- Clamps a laser filter pane of 4 mm acrylic to the inside of a hood wall of 2 mm sheet.
- The window has four corners, each rounded by 3 mm. From its lowest corner as datum, taken sharp, in mm across and up: (0, 0), (270, 280), (270, 900), (120, 900).
- The pane laps the window by 28 mm all round.
- M5 studs stand inward from the wall, two to each edge, at 15 and 85% of its length and 14 mm outside it.
- At least 80 mm of flat wall is free around the window.
- The view must not be narrowed, and nuts must not press on the acrylic.
- Hands meet it when panes are changed. 120 a year.

Nuts straight on acrylic would load it at eight points and start cracks. A steel frame keeps the nuts off it and spreads the force of each, but at 2 mm thick only over some 10 mm around the stud, and the studs stand up to 636 mm apart. So the nuts are only run up snug, to about 1 N m.

It is one flat piece of 2 mm DC01, laser-cut and powder coated. The odd four-cornered shape costs nothing extra on a laser, and one piece has no joints to line up.

The opening repeats the window's outline, with 3 mm corners, so the view stays whole. The band is 28 mm wide, the same as the pane's lap. Eight 5.5 mm holes run along its middle and leave 11 mm of sheet on either side. Edges are broken by 0.3 mm for whoever changes the pane.

The model, in CadQuery:

```python
"""Front window frame.

x runs across the machine from its centre line and y up from the floor: the window's lowest corner lies at (-483.3, 1110).
"""

import math
import cadquery as cq

SKIN = 2  # sheet of the covers
EDGE_BREAK = 0.3  # of cut sheet edges that a hand meets
NEAR_Y = -600
CREASE_Z = 910
LEAN = 7.6
PANE_LAP = 28
CLEAR = {3: 3.4, 4: 4.5, 5: 5.5, 6: 6.6, 8: 9, 10: 11, 12: 13.5, 16: 17.5}


def tan(degrees):
    return math.tan(math.radians(degrees))


def side_y(z):
    """The near side of the hood at a height."""
    return NEAR_Y + max(0, z - CREASE_Z) * tan(LEAN)


def window_studs(corners):
    """Two studs outside each edge of a window."""
    studs = []
    for a, b in zip(corners, [*corners[1:], corners[0]]):
        start = cq.Vector(*a)
        way = cq.Vector(*b) - start
        outward = way.normalized().cross(cq.Vector(0, 0, 1))
        for f in (0.15, 0.85):
            stud = start + way * f + outward * (PANE_LAP / 2)
            studs.append((stud.x, stud.y))
    return studs


FRONT_PANE = [(side_y(1110) + 90, 1110), (-213, 1390), (-213, 2010), (side_y(2010) + 90, 2010)]

opening = cq.Workplane("XY").polyline(FRONT_PANE).close().extrude(SKIN).edges("|Z").fillet(3)

result = (
    cq.Workplane("XY")
    .polyline(FRONT_PANE)
    .close()
    .offset2D(PANE_LAP)
    .extrude(SKIN)
    .cut(opening)
    .faces("<Z or >Z")
    .edges()
    .chamfer(EDGE_BREAK)
    .faces(">Z")
    .workplane(origin=(0, 0, 0))
    .pushPoints(window_studs(FRONT_PANE))
    .hole(CLEAR[5])
)
```
